In a vacuum pump's relief valve, a spring-loaded poppet closes on this part. It must come out by hand, with the poppet, for cleaning.

- Datum: the upper face of the housing, which is 304L. Below it is an M26 × 1.5 thread, 10 mm deep; at its mouth a 26 × 1.5 mm O-ring lies in a 30 mm recess.
- The poppet's O-ring seals on a circle of 29.35 mm, on a flat 11 mm above the datum. A lip on the poppet, 27.6 mm across, reaches 0.9 mm below that flat.
- The poppet's 3.9 mm stem, of phosphor bronze, slides on the axis, dry, by 3 mm. It must not jam.
- A spring of 9 mm outside diameter pushes up with 13.5 N, 6 mm below the datum. A 6.5 mm collar on the stem stops there too.
- 50 L/min of nitrogen at 65 °C must pass; vacuum to 10⁻⁹ mbar.
- Needed: 600 a year.

Thread, guide and sealing face must share one axis, so the part is turned from 304L bar. The 34 mm head is knurled for gripping by hand.

The stem's hole is 4 mm and 15 mm long. With 0.1 mm of play the poppet can tilt by only 0.1 / 15, or 0.4°, so it lands almost flat. The stem's bronze doesn't gall on 304L, so it can run dry. Below the hole, a well 10 mm across and 2 mm deep centres the spring and gives the collar its stop.

On top, a bowl 28 mm across and 2 mm deep clears the poppet's lip and leaves a flat land outside it for the O-ring.

Gas passes through six 4 mm holes on a 17 mm circle, at 833 cm³/s / 75 mm² = 11 m/s. They just fit between the well and the 23.8 mm thread relief, with 1.5 and 1.4 mm of metal. The threaded end is 8 mm long, 5.5 mm of it thread, so it doesn't reach the bottom of the housing's thread.

The housing is 304L too, and clean, dry threads of that pair can gall and seize, so a bare seat might not come out by hand. The seat's thread is therefore cut to 6g and plated with 5 µm of silver, with the rest of the part masked. That adds 4 × 5 = 20 µm to the pitch diameter, within the 32 µm that a 6g thread leaves free.

CAD program (FreeCAD, mm):

```python
"""Relief seat."""

import math
import FreeCAD as App
import Part
from FreeCAD import Vector

BREAK = 0.5  # edge chamfer
KNURL_D = 34
KNURL_H = 11
SEAT_THREAD = 26  # cut to 6g, then plated with 0.005 of silver against galling
SEAT_L = 8
SEAT_HOLE = 4
SEAT_PCD = 17
SEAT_BOWL = (28, 2)
SEAT_WELL = (10, 2)
STEM_D = 4
SEAT_NECK = (23.8, 2.5)


def disc(d, z0, z1, x=0, y=0):
    return Part.makeCylinder(d / 2, z1 - z0, Vector(x, y, z0))


def rims(shape, *circles):
    """The round edges at the given diameters and heights."""
    return [e for e in shape.Edges if isinstance(e.Curve, Part.Circle)
            and any(abs(2 * e.Curve.Radius - d) < 0.001 and abs(e.Curve.Center.z - z) < 0.001
                    for d, z in circles)]


def circle_of(d, n):
    return [(d / 2 * math.cos(2 * math.pi * k / n), d / 2 * math.sin(2 * math.pi * k / n)) for k in range(n)]


seat = disc(KNURL_D, 0, KNURL_H).multiFuse([
    disc(SEAT_NECK[0], -SEAT_NECK[1], 0),
    disc(SEAT_THREAD, -SEAT_L, -SEAT_NECK[1]),
]).removeSplitter()
seat = seat.makeChamfer(BREAK, rims(seat, (KNURL_D, 0), (KNURL_D, KNURL_H)))
seat = seat.makeChamfer(1, rims(seat, (SEAT_THREAD, -SEAT_L)))

seat = seat.cut(disc(STEM_D, -SEAT_L, KNURL_H))
seat = seat.cut(disc(SEAT_WELL[0], -SEAT_L, SEAT_WELL[1] - SEAT_L))
seat = seat.cut(disc(SEAT_BOWL[0], KNURL_H - SEAT_BOWL[1], KNURL_H))
for x, y in circle_of(SEAT_PCD, 6):
    seat = seat.cut(disc(SEAT_HOLE, -SEAT_L, KNURL_H, x, y))

result = seat.removeSplitter()
Part.show(result)
```
